A busbar cutter has a 700 bar hand pump. Its barrel stands on the cylinder block, inside the oil bladder, and carries the lever's mount. Heights are from the block's top face.
- Block: M20 × 1.5 port, 25.5 mm deep, with an O-ring in a 24 mm recess.
- Plunger: 8 mm tip, 13 mm guide, 16.6 mm travel. At the bottom its step lands at 60.5 mm and its tip is at 29.5 mm. The guide must run in oil.
- Intake valve: M10 × 1, from the side at 23 mm. Delivery valve: a 7 mm ball, pushed up by a spring. The pump must prime itself.
- Bladder: 28 mm neck with a 25 mm bead, its top at 87.5 mm.
- Mount: swivels on a 22 mm bore, from 92 mm to its washer seat at 112.35 mm. An 18 mm washer, 1.5 mm thick, and an M18 × 1 nut hold it.
- Hand load: 356 N, 304 mm from the axis.
- 600 a year.

Oil under the seat pushes the barrel up with 452 mm² × 70 MPa = 32 kN, so the M20 stub is threaded over 20 mm. Flats 30 mm apart on the foot take the spanner.

The pump bore is 8 mm and ends 1 mm below the plunger's lowest point. The intake enters just beneath it, and the delivery ball seats on a 4 mm hole below that. Little space is left for air, which would otherwise only be compressed and keep the pump from priming. In the 28 mm shank the hoop stress is 70 × (14² + 4²) / (14² − 4²) = 82 MPa.

A 3 mm side hole, 63.5 mm up, lets oil to the 13 mm guide bore. A groove takes the bladder's bead.

The journal is 21.94 mm in diameter. It ends at 112.5 mm, so the clamped washer leaves the mount 0.15 mm of play. The lever bends it with 356 N × 304 mm = 108 N·m, or about 119 MPa.

It is turned from toughened 42CrMo4. Both plunger bores are cut in one chucking, to be in line, and honed.

CAD program (build123d, mm):

```python
"""Pump barrel. Its spanner flats are free below the intake port."""

from math import radians, tan
from build123d import *

HEAD_Z = 210
COLLAR_FLOOR_H = 51
SHIM_T = 1
CYLINDER_Z = HEAD_Z + COLLAR_FLOOR_H + SHIM_T
CYLINDER_H = 139
BARREL_PORT = [(20, 25.5, 180), (18.5, 28, 180), (8, 35, 180), (4.5, 53, 118)]
MOUNT_Z = 493
MOUNT_H = 22
NUT_THREAD = 18
NOSE_L = 9.5
BARREL_STUB, BARREL_D, BARREL_FOOT_D, BARREL_FOOT_H, BARREL_AF = 23, 26, 34, 34, 30
BARREL_Z, BARREL_FLAT_H = CYLINDER_Z + CYLINDER_H, BARREL_FOOT_H + 1
MOUNT_SEAT_H = MOUNT_Z - BARREL_Z
BARREL_H = MOUNT_SEAT_H + MOUNT_H + NOSE_L
SHANK_D, SHANK_H, NECK_GROOVE = 28, 89.5, (25, 81.5, 6)
JOURNAL_D = 22
JOURNAL_PLAY = 0.06
JOURNAL_R = 0.8
THRUST_WASHER = (18, 25, 1.5)
JOURNAL_TOP_H = MOUNT_SEAT_H + MOUNT_H - THRUST_WASHER[2]
PUMP_BORE = 8
PLUNGER_TIP_L = 31
GUIDE_BORE = 13
GUIDE_DEPTH = 63
OUTLET_D = 4
VENT_D = 3
INTAKE_H = 23
PUMP_BORES = [(GUIDE_BORE, GUIDE_DEPTH, 180), (PUMP_BORE, GUIDE_DEPTH + PLUNGER_TIP_L + 1, 118)]
DELIVERY_BORES = [(8, 37, 118), (OUTLET_D, BARREL_STUB + BARREL_H - PUMP_BORES[1][1] - 0.5, 118)]  # both balls lie close under the plunger
PUMP_LEAD_INS = [(GUIDE_BORE + 1, 0, 60), (PUMP_BORE + 1, GUIDE_DEPTH, 60)]
INTAKE_PORT = [(10, 10, 180), (9, 11.5, 180), (4.8, 17.5, 180)]


def outline(corners):
    """A polygon, rounded at the corners that give a radius."""
    with BuildSketch() as sketch:
        with BuildLine():
            Polyline([corner[:2] for corner in corners], close=True)
        make_face()
        for x, y, radius in (corner for corner in corners if len(corner) == 3):
            fillet(sketch.vertices().sort_by_distance((x, y, 0))[0], radius)
    face = sketch.face()
    return face if face.normal_at().Z > 0 else -face


def steps(start, *lands):
    """The (radius, z) contour of a shaft; a land is diameter, end, chamfer at its start, chamfer at its end."""
    contour = []
    for d, end, first, last in lands:
        contour += [(d / 2 - first, start), (d / 2, start + first), (d / 2, end - last), (d / 2 - last, end)]
        start = end
    return list(dict.fromkeys(contour))


def turned(contour, *grooves):
    """The solid inside a contour about Z, less its grooves."""
    with BuildPart() as part:
        with BuildSketch(Plane.XZ):
            add(outline([(0, contour[0][1]), *contour, (0, contour[-1][1])]))
            for root, start, width in grooves:
                with Locations((root / 2, start)):
                    Rectangle(root, width, align=Align.MIN, mode=Mode.SUBTRACT)
        revolve(axis=Axis.Z)
    return part.part


def drill(at, along, bores):
    """Cuts a stepped drilling into the part being built."""
    for d, depth, point in bores:
        corners = list(dict.fromkeys([(0, 0), (d / 2, 0), (d / 2, depth), (0, depth + d / 2 * tan(radians(90 - point / 2)))]))
        add(Plane(at, z_dir=along) * Solid.revolve(Plane.XZ * outline(corners), 360, Axis.Z), mode=Mode.SUBTRACT)


BARREL = [*steps(-BARREL_STUB, (BARREL_PORT[0][0], 0, 1, 0), (BARREL_FOOT_D, BARREL_FOOT_H, 0.5, 0.5), (SHANK_D, SHANK_H, 0, 1), (BARREL_D, MOUNT_SEAT_H, 0, 0)),
          ((JOURNAL_D - JOURNAL_PLAY) / 2, MOUNT_SEAT_H, JOURNAL_R),
          *steps(MOUNT_SEAT_H, (JOURNAL_D - JOURNAL_PLAY, JOURNAL_TOP_H, 0, 0.3), (NUT_THREAD, BARREL_H, 0, 0.6))[1:]]
BARREL_RELIEFS = [(17.7, -3, 3), (NUT_THREAD - 1.4, JOURNAL_TOP_H, 2)]
BASE = (Align.CENTER, Align.CENTER, Align.MIN)
VENT_H = BARREL_H - GUIDE_DEPTH + VENT_D

with BuildPart() as part:
    add(turned(BARREL, NECK_GROOVE, *BARREL_RELIEFS))
    with Locations((0, -BARREL_AF), (0, BARREL_AF)):  # spanner flats
        Box(BARREL_FOOT_D, BARREL_AF, BARREL_FLAT_H, align=BASE, mode=Mode.SUBTRACT)
    drill((0, 0, -BARREL_STUB), (0, 0, 1), DELIVERY_BORES)
    drill((0, 0, BARREL_H), (0, 0, -1), PUMP_BORES + PUMP_LEAD_INS)
    drill((0, BARREL_AF / 2, INTAKE_H), (0, -1, 0), INTAKE_PORT)
    drill((0, 0, VENT_H), (0, 1, 0), [(VENT_D, BARREL_D, 180)])  # lets oil to the plunger's step and guide

result = part.part
```
